On a small survey catamaran, each of four legs plugs into the centre frame through one of these, and must come out again by hand, wet and sandy. The leg is a 20 mm tube with a sprung 6 mm button on its underside, 16 mm from the end; it needs 40 mm of engagement and brings a bending moment of 13 N m. The piece fills the 23 mm between two flat sheets, where M3 studs pass through both at 7 and 37 mm in from the tube's mouth and 13 mm to either side of its axis, which lies midway between the sheets. The lower sheet has a 14 mm finger hole under that axis, 23.6 mm in from the mouth, through which the button is pressed; we need 120 a year.

Over 40 mm of engagement, 13 N m becomes a pair of forces of roughly 480 N near the ends of the bore. Above and below a 20 mm tube there is little more than 1 mm of room, so I mill it from 6061-T6 and anodise it.

The block is 44 x 32 x 23 mm. The bore is 20.25 mm, loose enough for a gritty tube, with a 0.8 mm lead-in, and it leaves 1.4 mm of wall against each sheet. A 14 mm hole through the end lets water and most of the sand out. The 3.1 mm ring left round it stops the tube, and can still hold grit: the button snaps with up to 0.9 mm of it there, 0.4 mm of lead and 0.5 mm of play in its hole. If it doesn't snap, pull the leg and rinse the socket.

The button's hole is 7 mm and opens downward, 23.6 mm from the mouth. The button is centred in it with the tube's end still 0.4 mm off the floor, so it snaps before the tube bottoms. Four 3.4 mm holes pass the studs. Between them the sides are waisted to 24 mm, where there is only tube to enclose.

CAD program (build123d, mm):

```python
"""Leg socket."""

from build123d import *

DOWN = (Align.CENTER, Align.CENTER, Align.MAX)
CLEAR = {3: 3.4, 4: 4.5, 5: 5.5, 6: 6.6}  # clearance holes
LEG_BORE = 20.25
LEG_IN = 40
LEAD_IN = 0.8  # at the mouths of sockets
BUTTON_TOP = 16
CATCH_HOLE, CATCH_LEAD = 7, 0.4  # the button's hole, and how much nearer the mouth it lies, so that the button snaps before the leg bottoms
CATCH_X = LEG_IN - BUTTON_TOP - CATCH_LEAD
SOCKET_L, SOCKET_W, SOCKET_H, SOCKET_R, SOCKET_WAIST, SOCKET_VENT = 44, 32, 23, 3, 12, 14
SOCKET_HOLES = [(x, y) for x in (7, 37) for y in (-13, 13)]


def at(origin, z=(0, 0, 1), x=None):
    """A place with its z axis along z."""
    return Location(Plane(origin, x_dir=x or ((0, 1, 0) if z[0] else (1, 0, 0)), z_dir=z))


def socket_outline():
    with BuildSketch(mode=Mode.PRIVATE) as outline:
        with Locations((SOCKET_L / 2, 0)):
            RectangleRounded(SOCKET_L, SOCKET_W, SOCKET_R)
            with GridLocations(0, 2 * SOCKET_WAIST + SOCKET_W / 2, 1, 2):
                RectangleRounded(20, SOCKET_W / 2, 6, mode=Mode.SUBTRACT)
    return outline.sketch


with BuildPart() as socket:
    extrude(socket_outline(), amount=SOCKET_H / 2, both=True)
    with Locations(at((0, 0, 0), (-1, 0, 0))):
        CounterSinkHole(LEG_BORE / 2, LEG_BORE / 2 + LEAD_IN, LEG_IN, 90)
        Hole(SOCKET_VENT / 2, SOCKET_L)
    with Locations(*SOCKET_HOLES):
        Hole(CLEAR[3] / 2)
    with Locations((CATCH_X, 0)):
        Cylinder(CATCH_HOLE / 2, SOCKET_H, align=DOWN, mode=Mode.SUBTRACT)

result = socket.part
```
